A floor-standing printing machine has a cabinet on a low, hollow steel base. The cabinet's front posts stand on the base's top sheet, some way in from its side plates. This part carries their load across to the side plates.

Datum: middle of the base's width, in the plane of the cabinet's front face, at the level of the base's open lower edge.
- Top sheet: 3.04 mm steel, flat here, underside 73 mm up.
- Side plates: steel, inner faces 212 mm to each side.
- Post centres: 157 mm to each side. The cabinet's front face is directly above this part's front face.
- Load: 1,000 N down, shared by the two posts.
- Nothing stands below it at this place.
- Indoors, with splashes of ink and thinner.
- 300 a year.

Each post brings 500 N, 55 mm inside the side plate: 27.5 N·m. The top sheet can't take that well. A strip of it 100 mm wide has a section modulus of only 154 mm³, which gives about 180 MPa.

A sheet on edge does it easily. I use the full 73 mm under the top sheet, in the same 3.04 mm gauge: 2,700 mm³, so about 10 MPa. A fold or a tube would add work and no useful strength.

The part is a plain rectangle, 423.9 x 73 mm, laser-cut from S235. Its corners stay square, because the top sheet is flat here and meets the side plates without a bend. It is welded to the sheet and both side plates and powder-coated with the whole stand, so it needs no holes.

The part in OpenSCAD (millimetres):

```openscad
// Deck web.

$fn = 96;

THICK = 3.04;
BASE_HALF = 215;
BASE_H = 76;

translate([-(BASE_HALF - THICK), 0, 0])
    cube([2 * (BASE_HALF - THICK), THICK, BASE_H - THICK]);
```
